- Closes the left half of a robot arm's round base and the wiring space behind it, in a clean room. 300 a year; it carries no load but is wiped down often.
- Datum: shoulder axis, z = 0 on the base flange, y forward, left is −x.
- In front it lies on round faces of 120 mm diameter about the axis. Behind, it lies on a column's back, 120 mm in diameter about y = −41.
- The opposite half meets it at x = 0.
- M4 threads on that plane: in front at z = 6 and 240.5, behind at z = 244 and 368. One more at the side, z = 224, 14° forward of −x.
- A removable wiring box, 96 wide and 110 high, stands on the flange at the back.
- The arm sweeps everything above z = 253, except over the column. The column's corners are 43 mm from the centre plane, and a fixed head begins above it at z = 375.

The cover only has to enclose, so 1 mm DC01 is enough. It is laser-cut flat, rolled and painted, with no press tool for 300 a year. Two quarter rounds of 60 mm inside radius are joined by a 41 mm flat, which follows both round faces.

The front stops at z = 249, 4 mm under the arm. Only a tongue goes on up behind the column, to 374.5. Its edge is 45.5 mm from the centre, just past the column's corner. The notch for the wiring box is 48.5 mm wide on this half and 110.4 high, so the box comes off alone.

The edge ends 0.25 mm short of the centre plane. The seam holes are half-holes of 4.5 mm, so one screw head holds both covers. The side screw has a full hole. The lower edge hangs 0.5 mm off the flange. There is also a 3 mm hole above the box.

The model, in CadQuery:

```python
"""Base cover left."""

import math
import cadquery as cq

SEAM = 0.25
MOUNT_Z = 211
FLANGE_T = 31
DECK_Z = MOUNT_Z + FLANGE_T
BASE_D = 120
BASE_TOP = 424
REAR_Y = -41
BACK_Y = REAR_Y - BASE_D / 2
STEEL_T = 1
SKIRT_TOP = 491
COLUMN_W = 91
HEAD_Z = 617
BOX_W = 96
BOX_H = 110
HOUSING_H = 54
ROLLER_Z = BASE_TOP + HOUSING_H  # top of the crossed-roller ring
CLEAR = {4: 4.5}

SKIRT_FOOT_Z, SKIRT_TOP_Z, SKIRT_SIDE_Z, COLUMN_SCREW_Z = DECK_Z + 6, ROLLER_Z + 4.5, 466, (486, 610)
SKIRT_HOLE = (364, -49)  # height from the floor (the flange, z = 0 of the part, is at DECK_Z) and bearing of the small hole over the wiring box


def slot(d, z0, z1):
    """A column with round ends about the base's axis and the rear axis."""
    return (
        cq.Workplane("XY", origin=(0, REAR_Y / 2, z0))
        .slot2D(d - REAR_Y, d, 90)
        .extrude(z1 - z0)
    )


def rear_sector(x):
    """The rear of a cover, out to where its outside is x from the seam."""
    return [(0, REAR_Y), (2 * x, REAR_Y - 2 * math.sqrt((BASE_D / 2 + STEEL_T) ** 2 - x ** 2))]


def seam_holes(y, heights):
    """Clearance holes through the sheet at the front or back seam."""
    return (
        cq.Workplane("XZ", origin=(0, y + 2, 0))
        .pushPoints([(0, z - DECK_Z) for z in heights])
        .circle(CLEAR[4] / 2)
        .extrude(4)
    )


def radial_hole(r, y, z, angle, d):
    """A hole 4 deep, from radius r towards the upright axis at y."""
    c, s = math.cos(math.radians(angle)), math.sin(math.radians(angle))
    plane = cq.Plane(origin=(r * c, y + r * s, z - DECK_Z), xDir=(0, 0, 1), normal=(c, s, 0))
    return cq.Workplane(plane).circle(d / 2).extrude(-4)


top = HEAD_Z - DECK_Z - 0.5

cover = slot(BASE_D + 2 * STEEL_T, 0.5, top).cut(slot(BASE_D, 0, top + 1))

# the half beyond the seam
cover = cover.cut(
    cq.Workplane("XY").box(100, 240, top + 1, centered=(False, True, False)).translate((SEAM - 100, 0, 0))
)

# above the skirt only the column's back remains
cover = cover.cut(
    cq.Workplane("XY", origin=(0, 0, SKIRT_TOP - DECK_Z))
    .polyline([*rear_sector(COLUMN_W / 2), (100, 100), (0, 100)])
    .close()
    .extrude(top + 1 - (SKIRT_TOP - DECK_Z))
)

# opening for the wiring box
cover = cover.cut(
    cq.Workplane("XY")
    .polyline([(0, -150), *rear_sector(BOX_W / 2 + 0.5)[::-1]])
    .close()
    .extrude(BOX_H + 0.4)
)

# screws and the small hole
cover = (
    cover.cut(seam_holes(BASE_D / 2, (SKIRT_FOOT_Z, SKIRT_TOP_Z)))
    .cut(seam_holes(BACK_Y, COLUMN_SCREW_Z))
    .cut(radial_hole(BASE_D / 2 + 2, 0, SKIRT_SIDE_Z, 14, CLEAR[4]))
    .cut(radial_hole(BASE_D / 2 + 2, REAR_Y, *SKIRT_HOLE, 3))
)

result = cover.mirror("YZ")
```
